Seal the joint between a robot arm's cast housing and its plastic cap against dust and splashing water, IP54.

The housing's rim is a round barrel, 116 mm outside and 108 mm inside, cut off by a plane tilted 23° from square. Use the point where the barrel's axis meets that plane as the origin. The cap stands on firm stops that hold its flat bead 1.1 mm above the rim all round, measured along the barrel's axis; square to the rim the gap is 1.01 mm. The bead covers the wall's full width on the rim's high side, but on the low side it reaches in only to 55.4 mm from the axis.

Four round noses of the cap, 8 mm across, pass down into spot faces 8.4 mm across, which cut 1.7 mm into the wall from inside. Seen along the barrel's axis they lie 51.5 mm from it, at 45°, 135°, 225° and 315° from the direction of steepest slope. The cap is taken off for service and put back, with light screws only. We need 200 a year.

A plastic cap on light screws can't press a hard gasket flat, so this one is closed-cell foam, laser-cut from 1.5 mm sheet. The cap's stops squeeze it to 1.01 mm, by 0.49 mm or just under a third. That fills small waves in rim and bead without bowing the cap.

The slanted cut turns the round rim into an ellipse. The gasket's outside is 126.5 x 116.4 mm and its inside 118.2 x 108.8 mm. It stands 0.2 mm past the wall outside and 0.4 mm back from it inside, measured across the slope, so nearly the full wall seals on the rim's high side. On the low side the bead is narrower and presses the foam only on the outer 2.6 mm of the wall.

The four noses would pinch the inner edge. Round notches of 4.8 mm radius clear them by 0.4 mm at the rim and leave about 2 mm of foam outside each. The noses cross the foam at a slant, so toward the cap they may just touch it, and it gives way. These are the narrowest places, and the ones to watch in a spray test.

CAD program (CadQuery, mm):

```python
"""Medium cap gasket."""

import math
import cadquery as cq

# Medium
r = 58
wall = 4
tilt = 23
lugs = (45, 135, 225, 315)
LUG_INSET = 6.5
SPOT_D = 8.4
CAP_GASKET = 1.5


def sin(angle):
    return math.sin(math.radians(angle))


def cos(angle):
    return math.cos(math.radians(angle))


def lug_places():
    """The floors of the spot faces that the cap's posts stand in."""
    lug_r = r - LUG_INSET
    return [(lug_r * cos(a) / cos(tilt), lug_r * sin(a)) for a in lugs]


inner = r - wall
profile = (
    cq.Sketch()
    .ellipse((r + 0.2) / cos(tilt), r + 0.2)
    .ellipse((inner + 0.4) / cos(tilt), inner + 0.4, mode="s")
    .push(lug_places())
    .circle(SPOT_D / 2 + 0.6, mode="s")
    .reset()
)

result = cq.Workplane("XY").placeSketch(profile).extrude(CAP_GASKET)
```
